This outdoor cover sheds rain from a wall-mounted charging station, takes a 20 J blow, and keeps the electronics module from rising the 8 mm that would undock it. In mm across, up and out from centre line, product foot and wall, the backplate offers four upright hooks, 7.4 by 2.4 (±15/±45, 251.6 to 253.9, 65.3), two snap arms 5 wide (±9.3, 10.8, 42) and a screw boss (0, 8.4, 30); the module's front leans 8.5° through (0, 256, 67.9), its flanks fall back 33.5° from 107.5 out, and its socket rim, 55.4 across, faces 45° down at (0, 32, 84.5). The backplate's sides flare 20° from ±78.5 at the wall, and its top climbs 15° to 256 up at 73 out, with a rain lip 251.6 up before the hooks. At the foot it draws air through a gap 98 wide and 5.5 deep at the wall, where a supply cable up to 16 thick also comes in on the centre line. The cover also carries a 1.5 mm pane before the display (70, 97, 47), a diffuser 56.8 by 2 (0, 156), a touch mark (0, 193.5) and a rubber flap's four 4 mm studs (0, 39/50 out; ±13.5, 13 out), for 100,000 stations a year at -30 to +40 °C.

I mould the cover in UV-stabilised PC-ABS V0, as one shell 2.5 mm thick, which thins at the lip below the socket's opening: to 1.5 mm on the centre line, and to only 0.5 mm some 21 mm to either side, where the opening comes closest to the sloping cheeks. Its front and flanks run parallel to the module's and leave 2.5 mm of air over most of their area. The 20 J blow is to be tested, on that lip as well.

An eave 2 mm thick at the top has four eyes of 8.3 by 2.9 mm, which drop over the hooks. At the foot, the holes for snap arms, screw and rubber studs all point the same way, so one slide in the mould forms them. The screw goes in from below, where its head is out of the rain.

The opening follows the socket's rim closely. Its upper edge therefore stops the module long before it has risen 8 mm.

The pane lies in a rebate 1.6 mm deep. The wall is thickened behind it, so that 2.2 mm remains, and has one opening, through which the display is read. The touch mark is a hollow 0.9 mm deep, which leaves the wall closed.

The part in FreeCAD (millimetres):

```python
"""Cover."""

import FreeCAD as App
import Part
from FreeCAD import Vector
import math

WALL = 2.5
SEAM = 0.3
RIB_DRAFT = 0.6
FINE_FILLET = 0.5
BOSS = 6
SCREW_HOLE = 3.2
HEIGHT, TOP_DEPTH, FACET_LEAN, NOSE_R = 256, 73, 8.5, 12
RIDGE, SWEEP = 113.5, 33.5
VEE_TIP, VEE = -9, 33.5
CHEEK = [(0, 11, 39), (125, -1, 19)]  # X, lean of the lower wall, radius of its blend into the flank
KEEL_Y, KEEL_LEAN, KEEL_R = 1.7, 8, 62
STEP_X, STEP_Z = 52, 5.5
WINDOW = [(23, 52.5, 7), (90.5, 80.5, 8), (90.5, 242.5, 9), (66, 247.5, 5.5)]  # X, Y, corner radius
APERTURE = [(75, 60, 1), (95, 60, 1), (95, 166.5, 1), (75, 160, 5)]  # the meter is read through it
REBATE = 1.6
REBATE_BACK = 3.8
LEDGE = 2
SLIT_Y, SLIT_L, SLIT_W, DOT_Y, DOT_D = 156, 57, 2.2, 193.5, 2.5
EAVE_W = 116.2
EAVE_T = 2
EAVE_Z = 61.5
LIP_Y = 251.6
HOOK_XS = range(-45, 46, 30)
HOOK_Z = 65.3
HOOK_W = 8
HOOK_T = 3
LOCK_SCREW_Y = 6.9
LOCK_SCREW_Z = 30
SNAP_Z = 42
SNAP_W = 5
CABLE_NOTCH = [(9.5, STEP_Z), (8.5, 19)]  # X, Z
STUDS, STUD_D = [(0, 39), (0, 50), (-13.5, 13), (13.5, 13)], 4  # X, Z
SNAPS = [
    Vector(
        (KEEL_R - WALL) * math.sin(math.radians(angle)),
        KEEL_Y + SNAP_Z * math.tan(math.radians(KEEL_LEAN)) + KEEL_R - (KEEL_R - WALL) * math.cos(math.radians(angle)),
        SNAP_Z,
    )
    for angle in (-9, 9)
]
LOCK_SCREW = Vector(0, LOCK_SCREW_Y, LOCK_SCREW_Z)
FACET = App.Placement(Vector(0, HEIGHT, TOP_DEPTH), App.Rotation(Vector(1, 0, 0), -FACET_LEAN))
FLANK = App.Placement(Vector(0, 0, RIDGE), App.Rotation(Vector(0, 1, 0), SWEEP))
BACK_HALF, SIDE_LEAN, TOP_LEAN, CORNER_R = 78.5, 20, 15, 16
TOP = App.Placement(Vector(0, HEIGHT, TOP_DEPTH), App.Rotation(Vector(1, 0, 0), -90 - TOP_LEAN))
SOCKET = App.Placement(Vector(0, 32, 84.5), App.Rotation(Vector(1, 0, 0), 45))
WELL_BORE = 51.8
WELL_FLAT = 18.9
WELL_WALL = 1.8


def slope(angle):
    return math.tan(math.radians(angle))


def both_sides(half):
    return [*half, *((-x, *rest) for x, *rest in reversed(half))]


def centred_box(w, d, h, centre):
    return Part.makeBox(w, d, h, centre - Vector(w / 2, d / 2, h / 2))


def below(plane, depth=0):
    """All that lies deeper than depth under a slanted face."""
    block = Part.makeBox(1000, 1000, 500, Vector(-500, -500, -500 - depth))
    return block.transformed(plane.toMatrix())


def prism(points, y0, y1):
    """An outline of X, Z points, extruded from y0 to y1."""
    corners = [Vector(x, y0, z) for x, z in points]
    return Part.Face(Part.makePolygon(corners + corners[:1])).extrude(Vector(0, y1 - y0, 0))


def rounded_wire(corners):
    """A closed outline through corners, each a point and its radius."""
    bends = []
    for i, (p, r) in enumerate(corners):
        back = (corners[i - 1][0] - p).normalize()
        ahead = (corners[(i + 1) % len(corners)][0] - p).normalize()
        half = back.getAngle(ahead) / 2
        reach = r / math.tan(half)
        middle = p + (back + ahead).normalize() * (r / math.sin(half) - r)
        bends.append((p + back * reach, middle, p + ahead * reach, r))
    edges = []
    for i, (start, middle, end, r) in enumerate(bends):
        if r:
            edges.append(Part.Arc(start, middle, end).toShape())
        edges.append(Part.LineSegment(end, bends[(i + 1) % len(bends)][0]).toShape())
    return Part.Wire(edges)


def post(d, z0, z1, draft=RIB_DRAFT):
    """A round boss or cored hole, d across at z0, that narrows toward z1."""
    h = abs(z1 - z0)
    return Part.makeCone(d / 2, d / 2 - h * slope(draft), h, Vector(0, 0, z0), Vector(0, 0, z1 - z0))


def rib(w, h, z0, z1, draft=RIB_DRAFT):
    """A rib or cored slot, w by h at z0, that narrows toward z1."""
    ends = []
    for z, inset in ((z0, 0), (z1, abs(z1 - z0) * slope(draft))):
        x, y = w / 2 - inset, h / 2 - inset
        ends.append(Part.makePolygon([Vector(-x, -y, z), Vector(x, -y, z), Vector(x, y, z), Vector(-x, y, z), Vector(-x, -y, z)]))
    return Part.makeLoft(ends, True, True)


def shield(inset):
    """All that lies behind the cover's face: facet, nose, flanks, cheeks and keel."""
    cheeks = []
    for x, lean, blend in CHEEK:
        front = RIDGE - x * slope(SWEEP) - inset / math.cos(math.radians(SWEEP))
        low = VEE_TIP + x * slope(VEE) + inset / math.cos(math.radians(VEE))
        cheeks.append(rounded_wire([
            (Vector(x, low - 10 * slope(lean), -10), 0),
            (Vector(x, 300, -10), 0),
            (Vector(x, 300, front), 0),
            (Vector(x, low + front * slope(lean), front), blend - 1.2 * inset),
        ]))
    half = Part.makeLoft(cheeks, True, True)
    body = half.fuse(half.mirror(Vector(0, 0, 0), Vector(1, 0, 0))).removeSplitter()

    profile = below(FACET, inset).common(below(SOCKET, inset))
    nose = max(profile.Edges, key=lambda e: e.CenterOfMass.z)
    body = body.common(profile.makeFillet(NOSE_R - inset, [nose]))

    keel = Part.makeBox(56, 40, 180, Vector(-28, -20, -90))
    keel = keel.cut(Part.makeCylinder(KEEL_R - inset, 180, Vector(0, KEEL_R, -90)))
    place = App.Placement(Vector(0, KEEL_Y, 0), App.Rotation(Vector(1, 0, 0), -KEEL_LEAN))
    return body.cut(keel.transformed(place.toMatrix())).removeSplitter()


def tub():
    """All that lies within the backplate's floor, flaring sides and top."""
    body = prism(both_sides([(BACK_HALF + z * slope(SIDE_LEAN), z) for z in (0, 130)]), -30, 300)
    body = body.common(below(TOP))
    corners = [e for e in body.Edges if e.CenterOfMass.y > 200 and abs(e.CenterOfMass.x) > 1]
    return body.makeFillet(CORNER_R, corners)


def rounded(corners, grow=0):
    outline = Part.Face(rounded_wire([(Vector(x, y, 0), r) for x, y, r in corners]))
    if grow:
        outline = outline.makeOffset2D(grow)
    return outline


def layer(outline, plane, outer, inner):
    """An outline, seen from the front, between two depths under a slanted face."""
    return outline.extrude(Vector(0, 0, 130)).common(below(plane, outer)).cut(below(plane, inner))


def slit(grow):
    r = SLIT_W / 2 + grow
    low = SLIT_Y - (SLIT_L - SLIT_W) / 2
    high = SLIT_Y + (SLIT_L - SLIT_W) / 2
    return Part.Face(Part.Wire([
        Part.LineSegment(Vector(r, low, 0), Vector(r, high, 0)).toShape(),
        Part.Arc(Vector(r, high, 0), Vector(0, high + r, 0), Vector(-r, high, 0)).toShape(),
        Part.LineSegment(Vector(-r, high, 0), Vector(-r, low, 0)).toShape(),
        Part.Arc(Vector(-r, low, 0), Vector(0, low - r, 0), Vector(r, low, 0)).toShape(),
    ]))


def type2(grow):
    """The outline of the IEC 62196-2 well."""
    r = WELL_BORE / 2 + grow
    y = WELL_FLAT + grow
    x = math.sqrt(r**2 - y**2)
    return Part.Face(Part.Wire([
        Part.LineSegment(Vector(x, y, 0), Vector(-x, y, 0)).toShape(),
        Part.Arc(Vector(-x, y, 0), Vector(0, -r, 0), Vector(x, y, 0)).toShape(),
    ]))


def mouth():
    """The room that the socket's rim takes as the cover swings over it; its edge bars the module from rising."""
    rim = type2(WELL_WALL + SEAM).transformed(SOCKET.toMatrix()).translated(Vector(0, 0.1, 2))
    swing = rim.extrude(Vector(0, -0.05, -1).normalize() * 22)
    seat = type2(WELL_WALL + SEAM - 0.1).translated(Vector(0, 0, 1)).extrude(Vector(0, 0, -6))
    return swing.fuse(seat.transformed(SOCKET.toMatrix())).removeSplitter()


def keel_holes():
    down = Vector(0, -1, 0)
    holes = [Part.makeCylinder(STUD_D / 2, 40, Vector(x, 15, z), down) for x, z in STUDS]
    holes.append(Part.makeCylinder(SCREW_HOLE / 2, 8, LOCK_SCREW + Vector(0, 4, 0), down))
    holes.append(Part.makeCylinder(BOSS / 2, 30, LOCK_SCREW, down))
    holes += [centred_box(SNAP_W + 1, 10, 4, place + Vector(0, 0, 1.7)) for place in SNAPS]
    return holes


def hook_eyes():
    return [centred_box(HOOK_W + SEAM, EAVE_T + 1, HOOK_T - 0.1, Vector(x, LIP_Y + EAVE_T / 2, HOOK_Z)) for x in HOOK_XS]


def wall_gap():
    """The air gap to the wall, and the notch for a cable from below."""
    return prism(both_sides([(STEP_X + 3, -STEP_Z), (STEP_X - 3, STEP_Z), *CABLE_NOTCH]), -10, 50)


cover = shield(0).cut(shield(WALL))
cover = cover.common(tub())
cover = cover.cut(mouth())
cover = cover.cut(wall_gap()).removeSplitter()
cover = cover.fuse(layer(rounded(WINDOW, LEDGE), FLANK, 1, REBATE_BACK)).removeSplitter()
cover = cover.cut(layer(rounded(WINDOW), FLANK, -1, REBATE))
cover = cover.cut(layer(rounded(WINDOW, -LEDGE).common(rounded(APERTURE)), FLANK, 0, 5))
cover = cover.cut(layer(slit(0), FACET, -1, 4))
cover = cover.cut(layer(slit(FINE_FILLET), FACET, WALL - FINE_FILLET, 4))  # clears the diffuser's fillet
dot = post(DOT_D, 0.5, -0.9, draft=5)
cover = cover.cut(dot.translated(Vector(0, DOT_Y, TOP_DEPTH + (HEIGHT - DOT_Y) * slope(FACET_LEAN))))
# the eave laps over the backplate's lip and hangs on its hooks
eave = rib(EAVE_W, EAVE_T, TOP_DEPTH - 1, EAVE_Z)
cover = cover.fuse(eave.translated(Vector(0, LIP_Y + EAVE_T / 2, 0))).removeSplitter()
cover = cover.cut(hook_eyes())
cover = cover.cut(keel_holes())

result = cover.removeSplitter()
Part.show(result)
```
